- Lies between a drone's rotor motor and the cast aluminium core that cools the motor's controller. Its job is to keep the motor's heat out of that core.
- Motor foot: flat, 75 mm across, with a 24 mm pilot in the middle that passes into the core.
- Four M5 screws on a 52 mm circle clamp the motor through this part.
- Three sleeved pins, 6.4 mm thick, pass from motor to core on a radius of 41 mm.
- Motor and core may stand 2 mm apart at most.
- The joint carries 210 N of thrust and 12 N m of torque, and must not slacken when hot.
- Spray mist and water reach it.
- 8,000 a year.

The part has to insulate and still hold screw tension when hot. A thermoplastic would creep under the screws and let the joint slacken. Phenolic laminate stays firm and conducts about 0.25 W/m K.

It is a flat ring, 64 mm outside, 40 mm inside and 1.5 mm thick, laser-cut from sheet. The ring is only as wide as the screws need, which leaves 3.25 mm beside each 5.5 mm hole. Less area passes less heat: 1,865 mm² at 1.5 mm lets through about 0.3 W/K. A motor 40 K hotter than the core then sends it some 12 W by this way.

The 40 mm bore stands well clear of the 24 mm pilot, which does the centring. The outside ends at a radius of 32 mm and leaves the three pins free. Both faces are alike, so it can't be fitted wrongly.

CAD program (CadQuery, mm):

```python
"""Motor shim."""

import math
import cadquery as cq

CLEAR = {3: 3.4, 4: 4.5, 5: 5.5, 6: 6.6}  # ISO 273 clearance holes
SHIM_D, SHIM_BORE, SHIM_T = 64, 40, 1.5  # keeps the motor's heat out of the core
FOOT_PCD = 52


def polar(radius, angle):
    return radius * math.cos(math.radians(angle)), radius * math.sin(math.radians(angle))


FOOT_HOLES = [polar(FOOT_PCD / 2, a) for a in range(45, 360, 90)]


def make_motor_shim():
    return (
        cq.Workplane("XY")
        .circle(SHIM_D / 2)
        .circle(SHIM_BORE / 2)
        .pushPoints(FOOT_HOLES)
        .circle(CLEAR[5] / 2)
        .extrude(SHIM_T)
    )


result = make_motor_shim()
```
